Behind the child's thigh, a fixed arm carries the outer half of a cuff. Your piece carries the inner rear side, and is moved by hand to widen the cuff by 24 mm.

Datum: cuff's middle; x forward, y outward, z up. The arm is 22 mm high. It ends inward at y = 0, its back face is at x = -71, flat out to y = 29 and then rounded away forward at 40 mm radius, and it has M5 threads for hand screws at y = 7 and 29, z = 0. A 3 mm wing has its rear face at x = -62, with a 3 mm strap behind it. Both have 4.2 mm rivet holes at y = -14 and -26. When shut, the wing ends at y = -33, where the strap turns forward.

The body's mid-plane is at y = -70 with the hips at their narrowest, and the other leg has the same piece. Keep 10 mm off that plane when open. The strap pulls forward with up to 320 N. Nothing may snag clothing. 120 a year.

The piece is a stepped bar, 22 mm high like the arm. An 8 mm leg slides on the arm's back face. Inboard of the arm it thickens to 14 mm, which brings its front to x = -65, against the strap.

A 5.5 mm slot takes both hand screws, and its ends set the 24 mm of travel. Fully open, the inner end reaches y = -57, 13 mm from the mid-plane.

Strength is checked there. The strap's 320 N acts 57 mm beyond the arm's end, giving 18 N m. Beside the slot, 16.5 by 8 mm has 176 mm³, so the stress is 104 MPa. 7075 carries that with room for rough handling.

The rivets pass through metal, strap and wing, so the strap's pull goes into the metal. Their heads are sunk 8 mm from behind, out of the way of clothing, which leaves 6 mm to grip. It is milled from both faces, then slotted and drilled from the back.

When shut, the leg ends at y = 61, 32 mm past the flat of the arm's back. Over a corner of 40 mm radius its tip stands 16 mm off the arm, an open hook for clothing. The leg can't be shorter, as its slot must hold both screws over the whole travel, and a lip that closed the gap would strike the arm on opening. So the arm's designer is asked to fill that corner out behind: 8 mm radius in place of 40, which keeps the back flat at x = -71 as far as y = 61 and adds 20 g to the arm. The leg then lies on metal at every width. Neither piece is to be made without it.

CAD program (CadQuery, mm):

```python
"""Thigh cuff slider. Carries the wing behind the thigh and the strap's end. Nothing hard reaches between the thighs: at the narrowest pelvis the open wings pass 26 apart."""

import cadquery as cq

CUFF_ARM_H = 22
CUFF_ARM_T = 9
SLIDER_T = 8
KNOB_EDGE = 7
KNOB_PITCH = 22
CUFF_WIDER, CUFF_REAR, CUFF_BAR = 24, 62, 0
WING_END = -33
WING_RIVETS = (-14, -26)
WING_SUNK = 8
STRAP_T = 3
RIVET_D = 4

CLEAR = {5: 5.5}


def knob_ys():
    return [CUFF_BAR + KNOB_EDGE + k * KNOB_PITCH for k in (0, 1)]


def slider_slot():
    """Centres of the slot's ends, which stop the slider on its two screws."""
    play = (CLEAR[5] - 5) / 2
    return knob_ys()[0] + play, knob_ys()[1] + CUFF_WIDER - play


def slider_leg():
    """The corners of a slider's slotted leg, which lies behind the arm."""
    bar, end = -CUFF_REAR - CUFF_ARM_T, slider_slot()[1] + KNOB_EDGE + 1
    return (bar, CUFF_BAR - 7, 4.5), (bar, end, 1), (bar - SLIDER_T, end, 4)


WING_BACK, WING_SEAT = -CUFF_REAR - CUFF_ARM_T - SLIDER_T, -CUFF_REAR - STRAP_T

leg = slider_leg()
corners = [(WING_BACK, WING_END, 2), (WING_SEAT, WING_END, 1), (WING_SEAT, leg[0][1], 0), *leg]
slider = cq.Workplane("XY").polyline([c[:2] for c in corners]).close().extrude(CUFF_ARM_H / 2, both=True)
for x, y, radius in corners:
    if radius:
        slider = slider.edges(cq.selectors.NearestToPointSelector((x, y, 0))).fillet(radius)

back = cq.Workplane("ZY", origin=(WING_BACK, 0, 0))
first, last = slider_slot()
slider = (
    slider.copyWorkplane(back)
    .pushPoints([(0, (first + last) / 2)])
    .slot2D(last - first + CLEAR[5], CLEAR[5], 90)
    .cutBlind(-SLIDER_T)
)
slider = (
    slider.copyWorkplane(back)
    .pushPoints([(0, y) for y in WING_RIVETS])
    .cboreHole(RIVET_D + 0.2, 9.5, WING_SUNK)
)

result = slider
```
